Each locker door needs a trim piece between lock and door that also shows the locker's number.

Datum: lock axis on the door's front face.

- The door has a 19.3 mm hole with level flats 16.3 mm apart, above and below the axis; its free edge is 33 mm to the left.
- The lock's 19 mm barrel, flats 16 mm apart, passes through. Its head, 23 mm across and 2.5 mm high, clamps this piece to the door.
- The lock's cam starts 25.2 mm behind the head's underside. It should run 1 mm behind a catch whose rear face is 22.7 mm behind the door's face.
- The number label is 25 mm wide and 15 mm high, and must be readable with a key in the lock.
- The piece must not turn, or offer an edge to pry under the lock's head.
- Fitted after the door is painted; handled daily.
- 16,000 a year.

The cam sets the first size. For 1 mm behind the catch, the head must sit 25.2 - 22.7 - 1 = 1.5 mm ahead of the door, so the seat under it is 1.5 mm thick. A 30 mm collar rises 4 mm round the head, level with its top, and hides its edge. The seat's hole repeats the barrel's flats with 0.3 mm of play, which stops the piece turning.

The number sits on a 60 mm disc centred 31 mm to the right and 16 mm up, away from the free edge and clear of the key. Its field is 35 mm wide, 0.4 mm deep and has a straight foot to square the label against.

ABS suits daily handling, and since the piece misses the paint oven, heat is no bar. Injection moulding makes disc and collar in one. The disc is 3 mm high but cored 1 mm from behind to keep the wall near 2 mm. Outer walls have 2 degrees of draft, and the front edges are rounded.

The model, in CadQuery:

```python
"""Lock surround. Number disc and lock collar in one; the barrel's flats keep it from turning."""

import cadquery as cq

LOCK_D = 19
LOCK_FLAT = 16
LOCK_PLAY = 0.3
DISC_D, DISC_H, DISC_AT = 60, 3, (31, 16)
RING_D, RING_H, RING_BORE, RING_R = 30, 4, 24.5, 0.8
FIELD_D, FIELD_FOOT, FIELD_DEPTH = 35, 7, 0.4  # recess for the locker's number
WALL, DRAFT, ROOT_R = 2, 2, 0.5
SEAT = 1.5  # under the lock's head; leaves the cam 1 mm behind the stop, for coat and folding scatter


def double_d(depth, play=0):
    flats = cq.Workplane("XY").rect(2 * LOCK_D, LOCK_FLAT + play).extrude(depth)
    return cq.Workplane("XY").circle((LOCK_D + play) / 2).extrude(depth).intersect(flats)


disc = (
    cq.Workplane("XY", origin=(*DISC_AT, 0))
    .circle(DISC_D / 2)
    .extrude(DISC_H, taper=DRAFT)
    .faces(">Z")
    .edges()
    .fillet(WALL)
)

field_plane = cq.Workplane("XY", origin=(*DISC_AT, DISC_H - FIELD_DEPTH))
foot = (
    field_plane.center(0, -FIELD_FOOT - FIELD_D / 2)
    .rect(FIELD_D, FIELD_D)
    .extrude(FIELD_DEPTH)
)
field = field_plane.circle(FIELD_D / 2).extrude(FIELD_DEPTH).cut(foot)

ring = cq.Workplane("XY").circle(RING_D / 2).extrude(RING_H, taper=DRAFT)

bore = (
    cq.Workplane("XY", origin=(0, 0, SEAT))
    .circle(RING_BORE / 2)
    .extrude(RING_H, taper=-DRAFT)
    .faces("<Z")
    .edges()
    .fillet(ROOT_R)
)

# cored from behind
core = (
    cq.Workplane("XY", origin=(*DISC_AT, 0))
    .circle(DISC_D / 2 - WALL)
    .extrude(DISC_H - WALL)
    .cut(cq.Workplane("XY").circle(RING_D / 2).extrude(DISC_H - WALL))
    .faces(">Z")
    .edges()
    .fillet(ROOT_R)
)

result = (
    disc.cut(field)
    .union(ring)
    .cut(bore)
    .faces(">Z")
    .edges()
    .fillet(RING_R)
    .cut(core)
    .cut(double_d(SEAT, LOCK_PLAY))
)
```
